The stator core of a three-phase propeller motor is a bonded stack, 15 mm high, of identical flat sheets. This is the sheet.

- Seat inside the stack: 48 mm diameter, with room for a thin bond line.
- A 2 mm round key is centred on that seat's surface, half in the seat and half in the core.
- Outside, 22 magnets run with their inner faces on 72.9 mm diameter. Keep a running gap of 0.4 to 0.5 mm.
- 24 coils, one to a tooth, each with 12 turns of wire 1.07 mm over its enamel, wound in place through the slot openings. A 0.2 mm insulating coat lines the slots first.
- The field alternates at up to 1,723 Hz. Core loss heats the motor, so it matters.
- Peak torque on the whole stack is 4.5 N m.
- 64,500 sheets a year.

At 1,723 Hz eddy loss rules, and it grows with thickness squared. M270-35A electrical steel, 0.35 mm thick, has half the eddy loss of 0.5 mm sheet. Thinner sheet would lose less but needs more strokes for each core. At 64,500 a year a progressive die is the natural process, and a thin phosphate film insulates sheet from sheet.

The outside is 72 mm, for a gap of 0.45 mm. The bore is 48.1 mm, which leaves 0.05 mm a side for adhesive.

Teeth are 3.4 mm wide with parallel flanks, so the wire lies in straight layers. The flank is 9.3 mm long, or 8.9 mm inside the coat, enough for eight wires side by side. Shoes 7 mm wide gather the flux and still leave slot openings of about 2.2 mm, or 1.8 mm after coating, for 1.07 mm wire.

Away from the key, the yoke is 1.82 mm deep at its thinnest, beside each tooth's root. The key's 2.1 mm notch therefore sits behind a tooth, where there is more steel, and leaves 1.51 mm between itself and the slot on either side. The corners at each tooth's root have R0.2.

The part in FreeCAD (millimetres):

```python
"""Lamination."""

from math import cos, radians, sin, tan
import FreeCAD as App
import Part
from FreeCAD import Vector

SEAT_D = 48
TEETH = 24
STATOR_D = 72
SHEET_T = 0.35
CORE_BORE = SEAT_D + 0.1  # bond line
TOOTH_W, TOOTH_ROOT, TOOTH_END, SHOE_W, SLOT_R = 3.4, 25.8, 35.1, 7, 0.2
NOTCH_D = 2.1
Z = Vector(0, 0, 1)


def slot_corners(coat=0):
    """Corners of the winding slot between the tooth on the x axis and the next one, open to the outside."""
    pitch = radians(360 / TEETH)
    root, end, side, shoe = TOOTH_ROOT + coat, TOOTH_END - coat, TOOTH_W / 2 + coat, SHOE_W / 2 + coat
    flank = [(STATOR_D / 2 + 0.5, shoe), (end, shoe), (end, side), (root, side)]
    facing = [(x * cos(pitch) + y * sin(pitch), x * sin(pitch) - y * cos(pitch)) for x, y in flank]
    return [*facing, (root, root * tan(pitch / 2)), *reversed(flank)]


corners = [Vector(x, y, 0) for x, y in slot_corners()]
slot = Part.Face(Part.makePolygon(corners + corners[:1])).extrude(Z * SHEET_T)
upright = [e for e in slot.Edges if abs(e.CenterOfMass.z - SHEET_T / 2) < 1e-6]
upright.sort(key=lambda e: e.CenterOfMass.Length)
slot = slot.makeFillet(SLOT_R, upright[:2])

core = Part.makeCylinder(STATOR_D / 2, SHEET_T)
core.rotate(Vector(0, 0, 0), Z, 180 / TEETH)  # seam in a slot opening, not on a tooth
bore = Part.makeCylinder(CORE_BORE / 2, SHEET_T)
notch = Part.makeCylinder(NOTCH_D / 2, SHEET_T, Vector(SEAT_D / 2, 0, 0))
slots = [slot.rotated(Vector(0, 0, 0), Z, i * 360 / TEETH) for i in range(TEETH)]
lamination = core.cut(bore).cut(notch).cut(slots)

result = lamination
Part.show(result)
```
